- The visible upper of a toy cowboy's boot, which covers the rollers and ankle joint. One shape should serve left and right.
- Datum: the sole's upper face, at the point under the ankle.
- Sole: a thin tray made to the boot's outline. Its rim folds inward over the boot's edge and leaves a slot 0.4 mm high, from 0.45 to 1.1 mm outside the foot of the boot's wall.
- Works inside, turned 12° to the boot's line, to either side: up to 34 mm ahead and 13 behind, 9.5 high, 12 wide, widening to 18.4 near the ankle.
- Ankle upright: from 3.2 mm ahead to 11.2 behind, 11.4 wide, rising 24 mm. A moving bar passes beside it, up to 7.5 mm from the centre.
- Leg: 12.7 mm wide, swings 8° either way about the ankle. It comes down to 17 mm above the datum at the ankle, and to 18.8 at 11 ahead.
- The trouser hem hangs 21.8 mm above the datum.
- Load: a child's grip; the figure's weight bypasses the boot.
- 100,000 a year.

The boot is a cover, so it can be thin: 0.35 mm DC01 sheet, drawn in three strokes, tumbled and painted. The volume carries the dies, and a shape that is symmetrical about its long axis lets one set make both feet.

Without its welt, which adds about 2 mm each way, it is about 61 mm long and 30 wide at the toes, which gives the turned mechanism room at the front. The toe rises to 19.2 mm, below the trouser hem, and the instep dips to about 16, so it reads as a boot.

An opening 20.9 mm long is trimmed across the top, from 6.5 mm ahead of the ankle to 14.4 behind. It lets the upright and the moving bar through, and the sides still stand 14 mm high. Its edge is bare 0.35 mm sheet, 7.8 mm below a soft hem, where a child's fingers can reach it, and trimming alone would leave it sharp. So before painting, the boots are tumbled until that edge is free of burrs and its corners are rounded by about 0.1 mm. The painted edge must then pass a toy sharp-edge test.

Round the bottom runs a flat welt, 0.85 mm wide. It lies in the sole's 0.4 mm slot, where the folded rim holds it all round without screws or solder.

The model, in build123d:

```python
"""Boot, toe toward -y, z up from the sole's upper face.

The origin lies 4 mm behind the point under the ankle.
"""

import functools
import math
from bisect import bisect
from build123d import *

TIN = 0.35  # sheet of the boot, and of the sole's rim
BOOT = [(-46.5, 3.5, 5, 2.4), (-45, 8, 11, 2.4), (-41, 12.6, 16.4, 2.5), (-34.5, 15.2, 19.2, 2.5), (-28, 15.2, 18.8, 2.5), (-20, 13.6, 16.2, 2.7), (-12, 12.4, 16.2, 3.2),
        (-4, 12.4, 17.4, 3.8), (4, 12.4, 17.6, 4), (10, 10.8, 17.4, 3.8), (13.3, 7, 15.5, 3.2), (14.5, 3, 10, 2.6)]
BOOT_OPENING = (-10.5, 10.4, 14)  # front, back, height of its sides; tumbling rounds its edge by about 0.1, which isn't drawn
WELT = 1.45  # from the boot's wall to the sole's outer edge; the boot's own welt ends inside the rim
SOLE_BEND = 0.25  # room for the bend inside the sole's rim


def polar(r, degrees):
    return Vector(r * math.cos(math.radians(degrees)), r * math.sin(math.radians(degrees)))


def between(rows, at):
    """The row at a place between the given ones, on curves that never overshoot them."""
    keys = [row[0] for row in rows]
    k = min(max(bisect(keys, at) - 1, 0), len(rows) - 2)
    step = keys[k + 1] - keys[k]
    t = (at - keys[k]) / step

    def slope(j, column):
        rates = [(rows[i + 1][column] - rows[i][column]) / (keys[i + 1] - keys[i]) for i in (max(j - 1, 0), min(j, len(rows) - 2))]
        return 2 * rates[0] * rates[1] / sum(rates) if rates[0] * rates[1] > 0 else 0

    return [(1 + 2 * t) * (1 - t) ** 2 * rows[k][c] + t * (1 - t) ** 2 * step * slope(k, c) + t * t * (3 - 2 * t) * rows[k + 1][c] + t * t * (t - 1) * step * slope(k + 1, c)
            for c in range(len(rows[0]))]


def evenly(rows, count):
    """So many rows, at even steps along the surface."""
    run = [0]
    for a, b in zip(rows, rows[1:]):
        run.append(run[-1] + math.hypot(b[0] - a[0], max(abs(v - u) for u, v in zip(a[1:4], b[1:4]))))
    table = [(s, *row) for s, row in zip(run, rows)]
    return [between(table, run[-1] * k / (count - 1))[1:] for k in range(count)]


def round_about(count):
    return [47 + 360 * k / count for k in range(count)]


def oval(half_w, half_d, degrees, fullness=2):
    way = polar(1, degrees)
    unit = way / (abs(way.X) ** fullness + abs(way.Y) ** fullness) ** (1 / fullness)
    return Vector(half_w * unit.X, half_d * unit.Y)


def inset(rings, wall, ends=(-0.5, 0.5)):
    """The rings moved inward by a wall. They run anticlockwise and rise along z; the first and last stay flat and move along z by ends."""
    moved = []
    for k, ring in enumerate(rings):
        below, above = rings[max(k - 1, 0)], rings[min(k + 1, len(rings) - 1)]
        normals = [(ring[(i + 1) % len(ring)] - ring[i - 1]).cross(above[i] - below[i]).normalized() for i in range(len(ring))]
        if k in (0, len(rings) - 1):
            moved.append([p - Vector(n.X, n.Y) * wall + Vector(0, 0, ends[k > 0]) for p, n in zip(ring, normals)])
        else:
            moved.append([p - n * wall for p, n in zip(ring, normals)])
    return moved


def lofted(rings, frame=Location()):
    """A smooth solid through rings of points, in the coordinates of frame."""
    plane = Plane(frame)
    return Solid.make_loft([Wire([Edge.make_spline([plane.to_local_coords(p) for p in ring], periodic=True, parameters=list(range(len(ring) + 1)))]) for ring in rings])


def block(x, y, z):
    """The box between two values on each axis."""
    return Solid.make_box(*(abs(b - a) for a, b in (x, y, z)), Plane((min(x), min(y), min(z))))


def rounded_outline(points, radius):
    with BuildSketch() as sketch:
        with BuildLine():
            FilletPolyline(*points, radius=radius, close=True)
        make_face()
    face = sketch.face()
    return face if face.normal_at().Z > 0 else -face


def prism(face, plane, start, end):
    """A sketch laid on a plane and extruded between two distances from it."""
    return Solid.extrude(plane.offset(start) * face, plane.z_dir * (end - start))


ALL = (-300, 300)
SIDE = Plane.YZ


def boot_plan(grow):
    """The outline of the boot's foot, grown outward."""
    side = [(w, y) for y, w, *_ in BOOT[1:-1]]
    line = Edge.make_spline([(0, BOOT[0][0] - 0.4), *side, (0, BOOT[-1][0] + 0.3), *((-w, y) for w, y in side[::-1])], periodic=True)
    points = [line @ (k / 40) + (line % (k / 40)).cross(Vector(0, 0, 1)) * grow for k in range(40)]
    return Face(Wire([Edge.make_spline(points, periodic=True)]))


@functools.cache
def boot_form(wall):
    """The upper and its mirror image under the sole, as one solid."""
    rings = [[oval(half_w, height, degrees, fullness) + Vector(0, 0, -y) for degrees in round_about(28)] for y, half_w, height, fullness in evenly(BOOT, 24)[::-1]]
    return lofted(inset(rings, wall, (wall, -wall)) if wall else rings, Rot(-90, 0, 0))


front, back, side = BOOT_OPENING
with BuildPart() as boot:
    add(boot_form(0) & block(ALL, ALL, (0, 40)))
    add(prism(boot_plan(WELT - TIN - SOLE_BEND), Plane.XY, 0, TIN))
    add(boot_form(TIN), mode=Mode.SUBTRACT)
    add(prism(rounded_outline([(front, side), (back, side), (back, 30), (front, 30)], 1), SIDE, -20, 20), mode=Mode.SUBTRACT)

result = boot.part
```
